An open pinion drives a gantry's truck along a rack. A grease cartridge with a felt wiper has to be held at its teeth.

- Datum: the pinion's upright axis and its lower face. The teeth are 50 mm high and their tips reach 70 mm from the axis.
- The cartridge has an M10 thread and weighs 260 g. It points at the axis, 25 mm above the lower face. Its seat is 110 mm from the axis, measured along the rack.
- The felt in front of it needs 35 mm to the pitch circle, at a radius of 65 mm.
- The truck's side wall is 70 mm from the axis, toward the runway. Its lower edge is 90 mm above the pinion's lower face.
- The fixed rack passes between: 60 to 110 mm from the axis on the same side, from 0 to 50 mm high. Keep 20 mm clear of it.
- The pinion shaft's bearing block is bolted to the same wall later, from 120 to 160 mm above the pinion's lower face. It ends 95 mm from the axis, measured along the rack.
- Needed: 24 a year.

The cartridge must hang below the truck's wall, on the far side of a rack that slides past. A flat, cranked plate does this without a bend, so the lug is laser-cut from 10 mm S355 and welded to the wall by its edge. Its face toward the pinion is only 5 mm from the bearing block, so the fillet on that side stops 115 mm above the pinion's lower face; on the cartridge's side it runs the root's full height.

The root is 60 mm high on the wall. From there the plate runs outward over the rack, at least 30 mm above it, and turns down into a tongue 50 mm wide, centred on the pinion's axis. The tongue's near edge stays 35 mm from the rack's teeth.

The M10 thread sits at mid-height of the teeth, so the felt wipes the face evenly. A thickness of 10 mm gives one diameter of thread, enough for a 260 g cartridge. It also settles the felt: 110 − 10 − 65 leaves exactly the 35 mm to the pitch circle.

The part in CadQuery (millimetres):

```python
"""Truck oiler lug, lying flat: x counts from the runway's middle, y is the height above the floor, z runs along the rack.

The pinion's axis is at x = 175, its lower face at y = 3100.
"""

import cadquery as cq

RUNWAY_W = 120
MODULE = 5
TEETH = 26
RACK = 50
PINION_R = MODULE * TEETH / 2
MESH = RACK - MODULE + PINION_R  # from a rack's back to its pinion's axis
RACK_GAP = 5
X_RACK_Z = 3100
TRUCK_W = 210
TRUCK_Z = 3190
DRIVE_X = RUNWAY_W / 2 + RACK_GAP + MESH
OILER_LUG_T = 10
OILER_THREAD = 10

lug = (
    cq.Workplane("XY")
    .polyline([
        (TRUCK_W / 2, TRUCK_Z),
        (DRIVE_X - 25, TRUCK_Z - 30),
        (DRIVE_X - 25, X_RACK_Z),
        (DRIVE_X + 25, X_RACK_Z),
        (DRIVE_X + 25, TRUCK_Z),
        (TRUCK_W / 2, TRUCK_Z + 60),
    ])
    .close()
    .moveTo(DRIVE_X, X_RACK_Z + RACK / 2)
    .circle(OILER_THREAD / 2)
    .extrude(OILER_LUG_T)
)

result = lug
```
